Design the fixed plate of a capacitive vacuum cell. Its underside is the datum.

An alumina diaphragm is brazed below it at 900 °C, through a ring 30 mm outside, 22 mm inside and 0.02 mm thick. The underside carries a 12 mm measuring electrode and a reference electrode from 16.8 to 21 mm. Three pins, 0.8 mm thick and reaching 2.5 mm in, enter from the back 9.4 mm off the axis: measuring at 0°, reference at 120°, ground at 240°. The ground pin must not touch the reference electrode.

At 180°, 7.1 mm off the axis, a plug closes the vacuum. Its 3.4 mm spigot is 1 mm long and carries a getter pill, 3 × 1.5 mm. The sealed space should hold at least 0.07 cm³.

When the air pressure on the back changes by 50 mbar, the centre may move 0.006 µm at most. The cell is supported at about 13 mm radius. 2,000 a year.

The diaphragm is alumina, so the base is too; otherwise cooling from the braze would strain the joint.

Stiffness sets the thickness. At 5 mm, a plate supported at 13 mm radius moves 0.0026 µm for 50 mbar. At 3 mm it would move 0.012 µm, twice the limit.

The gap alone holds less than 0.01 cm³. I add a channel 1.8 mm wide and 1 mm deep at 7.1 mm radius, in the bare strip between the electrodes, which with the getter's pocket brings the vacuum to about 0.08 cm³. It runs only 300°: the 60° left at 0° is a bridge for the track from the measuring electrode to its pin.

The two signal holes go right through, so that platinum can be drawn down to the electrodes. The ground hole stops at 3 mm, clear of the reference electrode. The getter's pocket, 3.5 mm wide and 2.8 mm deep, opens into the channel through a 1.5 mm hole.

All holes run along the pressing axis, so it can be dry-pressed, fired and lapped.

CAD program (CadQuery, mm):

```python
"""Cell base. Its underside carries the measuring electrode inside the channel and the reference electrode outside, both under glass."""

from math import cos, radians, sin
import cadquery as cq

EDGE = 0.3
CELL_D = 30
BASE_T = 5
CHANNEL_R, CHANNEL_W, CHANNEL_H, CHANNEL_ARC = 7.1, 1.8, 1, 300
PIN_HOLE, PIN_R, BLIND_DEPTH = 0.9, 9.4, 3
PIN_ANGLES = {"CP": 0, "CR": 120, "GND": 240}  # measuring, reference, diaphragm
PUMP_HOLE = 1.5
GETTER_POCKET_D = 3.5
GETTER_POCKET_H = 2.8


def polar(radius, angle):
    return radius * cos(radians(angle)), radius * sin(radians(angle))


PINS = {net: polar(PIN_R, angle) for net, angle in PIN_ANGLES.items()}

base = cq.Workplane("XY").circle(CELL_D / 2).extrude(BASE_T).faces(">Z").edges().chamfer(EDGE)

# C-shaped channel that enlarges the reference vacuum
profile = (
    cq.Sketch()
    .push([(CHANNEL_R, 0)])
    .rect(CHANNEL_W, 2 * CHANNEL_H)
    .reset()
    .vertices()
    .fillet(EDGE)
)
channel = (
    cq.Workplane("XZ")
    .placeSketch(profile)
    .revolve(CHANNEL_ARC, (0, 0, 0), (0, 1, 0))
    .rotate((0, 0, 0), (0, 0, 1), 180 - CHANNEL_ARC / 2)
)

result = (
    base.cut(channel)
    .faces(">Z")
    .workplane(origin=(0, 0, BASE_T))
    .pushPoints([PINS["CP"], PINS["CR"]])
    .hole(PIN_HOLE)
    .pushPoints([PINS["GND"]])
    .hole(PIN_HOLE, BLIND_DEPTH)  # blind, to stay clear of the reference electrode
    .pushPoints([(-CHANNEL_R, 0)])
    .cboreHole(PUMP_HOLE, GETTER_POCKET_D, GETTER_POCKET_H)
)
```
